This plate rides up and down in a robot's drum and carries the arm's column and two motors. Datum: underside and column axis; mm.

- Column: 31.96 spigot, 3 long, its shoulder 8 up; four M4 threads on 43 diameter; dowel at 225°; air vent at radius 19, 315°.
- Guide housings: 20 diameter at (±43, 0), four M3 each on 26. Fixed 9.5 posts at (0, ±43), (±78.75, 0) and (0, ±78.75).
- Motors: 42.3 square, 34 tall, pilot 22, M3 on 31. Lift motor at (39.6, 39.6); reach motor at (-38.7, -42.3), adjustable 1 each way along x.
- Countershaft housing: 20 diameter at (35.5, -42.3), adjustable 0.7 along -50°, two M4 34 apart across that.
- Sensor: 10.8 tall, hanging at radius 28.5, 150°; a moving plate passes 9.5 below datum.
- Lift flag at (64, -10.5); earth screw; three cable clips.
- Drum bore 174; lid 59 above datum; travel 21 upward.
- Tilt 5.4 N m. 200 a year.

Column and guides must stand parallel, so their seats are bored in one set-up in a plate of 6061-T6, 8 mm thick. At 200 a year it is milled from stock.

Height decides the motors' seats. On the full plate a motor would rise to 8 + 34 + 21 = 63 mm and strike the lid at 59. The plate is therefore stepped down to 3 mm under both motors, and they stop at 58. The steps are open to the plate's edge, which leaves room for the reach motor to slide in its slots.

The sensor has a similar problem: hung from the underside, its 10.8 mm would hit the plate passing 9.5 mm below. A recess 2.5 mm deep brings its tip to 8.3 mm.

Holes of 12 mm clear the posts by 1.2 mm all round, and a 22 mm hole lets the countershaft's housing slide. The column's four M4 screws are counterbored from below. The outline follows the motors and housings, with corners of 7 mm radius, and stays inside the drum.

CAD program (CadQuery, mm):

```python
"""Carriage."""

import math
import cadquery as cq

BREAK = 0.5  # chamfer on milled edges
DOWEL_D = 3
DOWEL_FREE = DOWEL_D + 0.02
CLEAR = {2: 2.4, 2.5: 2.9, 3: 3.4, 4: 4.5, 5: 5.5}
COUNTERBORE = {3: (6, 3.2), 4: (8, 4.2)}  # diameter, depth


def polar(r, angle, about=(0, 0)):
    return about[0] + r * math.cos(math.radians(angle)), about[1] + r * math.sin(math.radians(angle))


def bolt_circle(d, count, start=0, about=(0, 0)):
    return [polar(d / 2, start + 360 * k / count, about) for k in range(count)]


def grid(dx, dy, about=(0, 0)):
    return [(about[0] + i * dx / 2, about[1] + j * dy / 2) for i, j in ((1, 1), (-1, 1), (-1, -1), (1, -1))]


FINE, COARSE = 2, 3
REACH_TEETH = 16
COUNTER_TEETH = 80
REACH_WHEEL_TEETH = 56
REACH_BELT_1 = 250
REACH_BELT_2 = 225


def pitch_radius(teeth, pitch=FINE):
    return teeth * pitch / (2 * math.pi)


def belt_legs(wheels):
    """Wraps and runs of a belt, anticlockwise round wheels (x, y, pitch radius); an idler on its back has a negative radius."""
    runs = []
    for (x0, y0, r0), (x1, y1, r1) in zip(wheels, wheels[1:] + wheels[:1]):
        span = math.hypot(x1 - x0, y1 - y0)
        lean = math.asin((r0 - r1) / span)
        runs.append((math.atan2(y1 - y0, x1 - x0) + lean, span * math.cos(lean)))
    legs = []
    for k, (x, y, r) in enumerate(wheels):
        come, (leave, run) = runs[k - 1][0], runs[k]
        legs.append((x, y, r, come, abs(r) * (math.copysign(1, r) * (leave - come) % math.tau), run))
    return legs


def fit_belt(length, wheels_at, tight, slack):
    """The setting, between tight and slack, at which a belt of that length just fits its wheels."""
    for _ in range(40):
        middle = (tight + slack) / 2
        if sum(wrap + run for *_, wrap, run in belt_legs(wheels_at(middle))) > length:
            tight = middle
        else:
            slack = middle
    return round(middle, 2)


def centres(length, small, large, pitch=FINE):
    return fit_belt(length, lambda c: [(0, 0, pitch_radius(small, pitch)), (c, 0, pitch_radius(large, pitch))], 150, 40)


REACH_SPAN_1, REACH_SPAN_2 = centres(REACH_BELT_1, REACH_TEETH, COUNTER_TEETH), centres(REACH_BELT_2, REACH_TEETH, REACH_WHEEL_TEETH, COARSE)
N17_SIDE = 42.3
N17_PITCH = 31
N17_PILOT = 22
SENSOR_L = 24.5
SENSOR_W = 6.4
SENSOR_PITCH = 19
CLIP_ARM = 4.5
TENSION = 1
FLAG_PITCH = 8
SECTOR_R = 28.5
REACH_SENSOR_ANGLE, SENSOR_RECESS = 150, 2.5
REACH_SENSOR = polar(SECTOR_R, REACH_SENSOR_ANGLE)
REACH_SENSOR_SCREWS = bolt_circle(SENSOR_PITCH, 2, REACH_SENSOR_ANGLE, REACH_SENSOR)
LIFT_FLAG = (64, -10.5)
LIFT_FLAG_SCREWS = bolt_circle(FLAG_PITCH, 2, 0, LIFT_FLAG)
INNER_CIRCLE = 86
RODS = bolt_circle(INNER_CIRCLE, 2, 0)
STAYS = bolt_circle(INNER_CIRCLE, 2, 90)
SERVICE_ANGLE = 45
CARRIAGE_T = 8
MOTOR_PAD = 3
CARRIAGE_OUTLINE = [(62, 55), (55, 62), (12, 62), (-27, 42), (-56, 20), (-62, 8), (-62, -55), (-55, -64), (4, -71), (26, -71), (72, -25), (72, 8), (62, 18)]
LIFT_R, COUNTER_ANGLE = 56, -50
LIFT_MOTOR, REACH_COUNTER = polar(LIFT_R, SERVICE_ANGLE), polar(REACH_SPAN_2, COUNTER_ANGLE)
REACH_MOTOR = polar(REACH_SPAN_1, 180, REACH_COUNTER)
LIFT_MOTOR_SCREWS, REACH_MOTOR_SCREWS = grid(N17_PITCH, N17_PITCH, LIFT_MOTOR), grid(N17_PITCH, N17_PITCH, REACH_MOTOR)
COUNTER_PITCH = 34
COUNTER_SCREWS = bolt_circle(COUNTER_PITCH, 2, COUNTER_ANGLE + 90, REACH_COUNTER)
GUIDE_D = 20
GUIDE_CIRCLE = 26
BUSH_SCREWS = [p for rod in RODS for p in bolt_circle(GUIDE_CIRCLE, 4, 45, rod)]
STAY_HOLE, COUNTER_HOLE = 12, 22
LIFT_LANE, EARTH_LANE, SENSOR_LANE, REACH_LANE, FLOOR_LANE = 107, 120, 133, 146, 28
CLIP_R = 45
FLOOR_CLIP_R = 33
LUG_R = 38
FLOOR_CLIPS = [(CLIP_R, lane) for lane in (LIFT_LANE, REACH_LANE, SENSOR_LANE, EARTH_LANE)] + [(FLOOR_CLIP_R, FLOOR_LANE)]
FLOOR_CLIP_SCREWS = [polar(CLIP_ARM, lane + 90, polar(r, lane)) for r, lane in FLOOR_CLIPS]
CARRIAGE_CLIP_SCREWS, EARTH_SCREW = FLOOR_CLIP_SCREWS[:3], polar(LUG_R, EARTH_LANE)
COLUMN_SPIGOT = 32
COLUMN_CIRCLE = 43
COLUMN_SCREWS, COLUMN_DOWEL = bolt_circle(COLUMN_CIRCLE, 4), polar(COLUMN_CIRCLE / 2, 225)
VENT = polar(19, 315)


def rounded_block(length, width, height, r):
    return cq.Workplane("XY").box(length, width, height, centered=(True, True, False)).edges("|Z").fillet(r)


def motor_step(motor, play):
    """The motors sit in steps that are open to the carriage's edge."""
    x, y = motor
    return rounded_block(N17_SIDE + 10.7, N17_SIDE + 10.7, CARRIAGE_T, 5).translate(
        (x + math.copysign(5 - play, x), y + math.copysign(5, y), MOTOR_PAD)
    )


def sensor_recess():
    return (
        rounded_block(SENSOR_L + 2, SENSOR_W + 1, SENSOR_RECESS, 2.5)
        .rotate((0, 0, 0), (0, 0, 1), REACH_SENSOR_ANGLE)
        .translate((*REACH_SENSOR, 0))
    )


plate = (
    cq.Workplane("XY")
    .polyline(CARRIAGE_OUTLINE)
    .close()
    .extrude(CARRIAGE_T)
    .edges("|Z")
    .fillet(7)
)

# openings, tension slots and the column screws' counterbores, from below
plate = (
    plate.pushPoints(STAYS)
    .circle(STAY_HOLE / 2)
    .cutBlind(CARRIAGE_T)
    .pushPoints([REACH_COUNTER])
    .circle(COUNTER_HOLE / 2)
    .cutBlind(CARRIAGE_T)
    .pushPoints([LIFT_MOTOR])
    .circle(N17_PILOT / 2 + 0.05)
    .cutBlind(CARRIAGE_T)
    .pushPoints([REACH_MOTOR])
    .slot2D(2 * TENSION + N17_PILOT + 0.1, N17_PILOT + 0.1)
    .cutBlind(CARRIAGE_T)
    .pushPoints(REACH_MOTOR_SCREWS)
    .slot2D(2 * TENSION + CLEAR[3], CLEAR[3])
    .cutBlind(CARRIAGE_T)
    .pushPoints(COLUMN_SCREWS)
    .circle(COUNTERBORE[4][0] / 2)
    .cutBlind(COUNTERBORE[4][1])
)

plate = (
    plate.cut(motor_step(LIFT_MOTOR, 0))
    .cut(motor_step(REACH_MOTOR, TENSION))
    .cut(sensor_recess())
)

# bores with their lead-ins, then the screw holes, from the top
plate = (
    plate.copyWorkplane(cq.Workplane("XY", origin=(0, 0, CARRIAGE_T)))
    .pushPoints([(0, 0)])
    .cskHole(COLUMN_SPIGOT, COLUMN_SPIGOT + 2 * BREAK, 90)
    .pushPoints(RODS)
    .cskHole(GUIDE_D, GUIDE_D + 2 * BREAK, 90)
    .pushPoints(COLUMN_SCREWS)
    .hole(CLEAR[4])
    .pushPoints(LIFT_MOTOR_SCREWS + [VENT])
    .hole(CLEAR[3])
    .pushPoints([COLUMN_DOWEL])
    .hole(DOWEL_FREE)
    .pushPoints(COUNTER_SCREWS + [EARTH_SCREW])
    .hole(4)
    .pushPoints(BUSH_SCREWS + REACH_SENSOR_SCREWS)
    .hole(3)
    .pushPoints(LIFT_FLAG_SCREWS + CARRIAGE_CLIP_SCREWS)
    .hole(2.5)
)

result = plate
```
